- Holds the hose spigot of a dust box on a belt grinder. The machine has two boxes, with one port each.
- Spigot: steel tube, 76.1 mm outside, 2 mm wall, 40 mm long. It stands square on the outer face of this part, on the same axis.
- Box side: 2 mm sheet with a 72.1 mm hole and four M5 threads on a 76 mm square about the axis. The joint must lie flat on the sheet, or it leaks dust.
- Room on the box: 52 mm from the axis in each direction.
- An Allen key must reach the M5 cap screws, whose heads are 8.5 mm wide, beside the spigot.
- Air with steel grit flows through. The hose is pulled off and pushed on by hand.
- 800 a year.

Dust tightness depends on a flat face, and welding a tube onto a plate tends to warp it. I therefore make the flange 4 mm thick, twice the box's sheet, which makes it eight times as stiff in bending. It is S235, laser cut, with no further machining.

The bore is 72.1 mm, equal to the tube's inside. The tube butts onto the face and no ledge is left for grit to build up on.

Four 5.5 mm holes on the 76 mm square lie in the corners. There the hole's centre is 53.7 - 38 = 15.7 mm from the tube's outside, so an 8.5 mm screw head still leaves 11 mm for the weld and the key.

A 94 mm square gives 9 mm from each hole's centre to the edge and stays 5 mm inside the room on the box. The corners are rounded to 6 mm.

The part in CadQuery (millimetres):

```python
"""Port flange."""

import cadquery as cq

CLEAR = {4: 4.5, 5: 5.5, 6: 6.6, 8: 9, 10: 11, 12: 13.5}
PORT_D = 76.1
PORT_T = 2
PORT_FLANGE = 94
PORT_FLANGE_T = 4
PORT_HOLES = 76


result = (
    cq.Workplane("XY")
    .rect(PORT_FLANGE, PORT_FLANGE)
    .extrude(PORT_FLANGE_T)
    .edges("|Z")
    .fillet(6)
    .faces(">Z")
    .workplane(origin=(0, 0, PORT_FLANGE_T))
    .hole(PORT_D - 2 * PORT_T)
    .faces(">Z")
    .workplane(origin=(0, 0, PORT_FLANGE_T))
    .rarray(PORT_HOLES, PORT_HOLES, 2, 2)
    .hole(CLEAR[5])
)
```
